This shaft carries the ten compressor discs of a gas turbine at 26,300 rpm and takes 570 N m from the turbine shaft behind it; 24 are needed a year. From its front tip, in mm, it meets: a starter clutch and bevel pinion, bore 12 with a flat at 5, up to 58 (20 N m peak); a roller bearing, bore 25, at 63 to 78; a seal sleeve, bore 25, to 90.5; an M30 × 1.5 ring nut that bears on a collar, bore 31, at 105 to 112; and discs with splines of module 1.5, 24 teeth, up to 363, the last with a 48 mm pilot bore 6 deep. Behind them come a 44 mm carbon seal at 405 to 413, a ball bearing, bore 35, at 422 to 439, and the turbine shaft from 439 to 486, with a 35 mm centring seat, a 20-tooth spline of module 1.5 and an M16 stud on the axis.

Every diameter must run true at 26,300 rpm, so I make one piece, turned from heat-treated 34CrNiMo6, with journals, pilots and seal land ground.

The discs slide on from the front. A 48 mm collar stops and centres the last one, and the M30 nut clamps the stack against it. One spline 232 mm long drives all ten.

The rear end decides the strength. Ahead of its spline the shaft necks to 25.5 mm, just under the 26.25 mm spline root, so the hob can run out. The M16 hole reaches into this neck: 16 × 570,000 × 25.5 / (π × (25.5⁴ − 16⁴)) = 207 MPa in shear, which the heat-treated steel bears. But the corner where the neck meets the 35 mm journal is drawn sharp, and a fatigue crack could start there: it must get a radius of 2 mm before the shaft is made.

The 35 mm bearing journal runs on 6 mm past the bearing. The turbine shaft centres on it, and its spline only drives. A circlip groove ahead of the front roller holds the inner ring.

CAD program (CadQuery, mm):

```python
"""Compressor shaft along X. Its front tip lies at x = -82, so the brief's stations are x + 82."""

import cadquery as cq
import math

X_FRAME = 245
X_COMPRESSOR = 340
X_DIFFUSER = 630
PLAY = 0.05  # on the radius of a spigot, or the flank of a spline
SMALL_GRIP, LARGE_GRIP = 0.008, 0.012  # bearing journals, k5
PILOT_GRIP = 0.03  # on the diameter of the pilots that centre the rotors' discs
LEAD_IN = 0.5
CIRCLIPS = {12: (11.5, 1, 1.8), 25: (23.9, 1.2, 3), 45: (42.5, 1.75, 4.7), 52: (55, 2, 4.7)}
PITCH = {4: 0.7, 5: 0.8, 6: 1, 8: 1.25, 10: 1.5, 12: 1.75, 16: 2}
FRONT_ROLLER = (25, 52, 15)
THRUST_BALL = (35, 72, 17)
SEAL_RUNNER = (25, 30, 12.5)
MIDDLE_SEAL = (44, 60, 8)
RING_NUTS = {30: (45, 9, 1.5), 35: (52, 9, 1.5), 55: (75, 14, 2), 65: (85, 14, 2)}  # outside, width, pitch
SPLINE_ANGLE = 25  # flanks of the inner splines, the steepest that the hobs cut
DISC_SPLINE = (1.5, 24)
SHAFT_SPLINE = (1.5, 20)
FRAME_LENGTH = X_COMPRESSOR - X_FRAME
FRONT_BEARING_X = 76
TOWER_X = 40
PINION_BACK = 31
DRIVE_D = 12
DRIVE_FLAT = 5
CASING_LENGTH = X_DIFFUSER - X_COMPRESSOR
ROTOR_XS = (34, 62, 90, 118, 142, 166, 190, 214, 238, 262)
DISC_FACES = (*(x - 7 for x in ROTOR_XS), 281)
REAR_PILOT = (48, 6)
ROTOR_COLLAR, COLLAR_X = (31, 42, 7), 23  # bore, outside, width
THRUST_X = 50
TIE_D = 16
TIE_THREAD = 26
FORE = -1


def flank(module, teeth, root, tip, pressure, thinner):
    """Radius and half tooth angle at the root, and at three points of the involute."""
    pitch = module * teeth / 2
    base = pitch * math.cos(math.radians(pressure))

    def half(r):
        roll = math.acos(min(base / r, 1))
        involute = math.tan(math.radians(pressure)) - math.radians(pressure)
        return (math.pi * module / 2 - thinner) / (2 * pitch) + involute - math.tan(roll) + roll

    start = max(base, root + 0.25 * module)
    return [(r, half(r)) for r in (root, start, (start + tip) / 2, tip)]


def toothed(points, teeth, plane):
    """All teeth of a wheel from one flank; a tooth stands on the plane's y."""
    def spot(k, index, side):
        r, half = points[index]
        angle = math.pi / 2 + 2 * math.pi * k / teeth + side * half
        return r * math.cos(angle), r * math.sin(angle)

    wheel = plane.moveTo(*spot(0, 0, -1))
    for k in range(teeth):
        wheel = (
            wheel.lineTo(*spot(k, 1, -1))
            .threePointArc(spot(k, 2, -1), spot(k, 3, -1))
            .lineTo(*spot(k, 3, 1))
            .threePointArc(spot(k, 2, 1), spot(k, 1, 1))
            .lineTo(*spot(k, 0, 1))
            .lineTo(*spot(k + 1, 0, -1))
        )
    return wheel.close()


def steps(start, sizes, lead=LEAD_IN):
    """A shaft from (diameter, end) steps, with a lead-in at each corner that stands out."""
    radii = [0, *(d / 2 for d, _ in sizes), 0]
    ends = [start, *(end for _, end in sizes)]
    section = []
    for before, r, after, x0, x1 in zip(radii, radii[1:], radii[2:], ends, ends[1:]):
        section += [(x0, r - lead), (x0 + lead, r)] if (r - before) / lead > 1 else [(x0, r)]
        section += [(x1 - lead, r), (x1, r - lead)] if (r - after) / lead > 1 else [(x1, r)]
    return section


def circlip_groove(d, x, way):
    """Ends and radius of the groove for a circlip that bears on the face at x."""
    root, thick, _ = CIRCLIPS[d]
    return (*sorted((x, x + way * (thick + 0.1))), root / 2)


def nut_relief(d, x, way):
    """Ends and radius of the run-out of the thread for a ring nut that bears on the face at x."""
    pitch = RING_NUTS[d][2]
    return (*sorted((x + way, x + way * (1 - 2 * pitch))), d / 2 - 0.75 * pitch)


def journal(bearing):
    """The diameter of a shaft under a bearing's inner ring."""
    return bearing[0] + (LARGE_GRIP if bearing[0] > 18 else SMALL_GRIP)


def spline_tip(size):
    return size[0] * (size[1] + 1)


def tooth_gaps(module, number, x0, x1):
    """The gaps between involute teeth, to be cut from a blank along X."""
    pitch_r = module * number / 2
    points = flank(module, number, pitch_r - 1.25 * module, pitch_r + 0.6 * module, SPLINE_ANGLE, PLAY)
    rim = cq.Workplane("YZ", origin=(x0, 0, 0)).circle(module * (number + 2) / 2 + 1)
    return toothed(points, number, rim).extrude(x1 - x0)


SHAFT_NOSE, SHAFT_THRUST = TOWER_X + PINION_BACK - FRAME_LENGTH, CASING_LENGTH + THRUST_X
SHAFT_END, SHAFT_PILOT = SHAFT_THRUST + THRUST_BALL[2] + 45, 6  # the journal runs on into the turbine shaft, and centres it
DISC_SPLINE_XS = (COLLAR_X + ROTOR_COLLAR[2] + 1, DISC_FACES[-1] - 18)
SHAFT_SPLINE_XS = (SHAFT_END - 24, SHAFT_END)
ROTOR_SPLINES = [(*DISC_SPLINE, *DISC_SPLINE_XS), (*SHAFT_SPLINE, *SHAFT_SPLINE_XS)]
ROTOR_THREAD, ROTOR_THREAD_X, RUNNER_X = 30, 12, FRONT_BEARING_X + FRONT_ROLLER[2] - FRAME_LENGTH
COMPRESSOR_SHAFT = steps(SHAFT_NOSE - 58, [
    (DRIVE_D, SHAFT_NOSE), (journal(FRONT_ROLLER), RUNNER_X + SEAL_RUNNER[2]), (28, ROTOR_THREAD_X), (ROTOR_THREAD, COLLAR_X + 1),
    (ROTOR_COLLAR[0] + PILOT_GRIP, DISC_SPLINE_XS[0]), (spline_tip(DISC_SPLINE), DISC_SPLINE_XS[1]), (31.5, DISC_FACES[-1]),
    (REAR_PILOT[0] + PILOT_GRIP, DISC_FACES[-1] + 8), (MIDDLE_SEAL[0], SHAFT_THRUST),
    (journal(THRUST_BALL), SHAFT_THRUST + THRUST_BALL[2] + SHAFT_PILOT), (25.5, SHAFT_SPLINE_XS[0]), (spline_tip(SHAFT_SPLINE), SHAFT_END)])
COMPRESSOR_SHAFT_GROOVES = [circlip_groove(FRONT_ROLLER[0], FRONT_BEARING_X - FRAME_LENGTH, FORE), nut_relief(ROTOR_THREAD, COLLAR_X, FORE)]

shaft = (
    cq.Workplane("XY")
    .polyline([(SHAFT_NOSE - 58, 0), *COMPRESSOR_SHAFT, (SHAFT_END, 0)])
    .close()
    .revolve(360, (0, 0, 0), (1, 0, 0))
)

for x0, x1, r in COMPRESSOR_SHAFT_GROOVES:
    shaft = shaft.cut(cq.Workplane("YZ", origin=(x0, 0, 0)).circle(r + 3).circle(r).extrude(x1 - x0))

for spline in ROTOR_SPLINES:
    shaft = shaft.cut(tooth_gaps(*spline))

# flat of the drive
shaft = shaft.cut(
    cq.Workplane("XY")
    .box(58, 2 * DRIVE_D, DRIVE_D - DRIVE_FLAT, centered=(False, True, False))
    .translate((SHAFT_NOSE - 58, 0, DRIVE_FLAT))
)

# tapped hole for the tie: thread, then core
tie_depth = TIE_THREAD + 2
shaft = (
    shaft.faces(">X").workplane().hole(TIE_D, tie_depth)
    .faces(">X").workplane().hole(TIE_D - PITCH[TIE_D], tie_depth + 2 * PITCH[TIE_D])
)

result = shaft
```
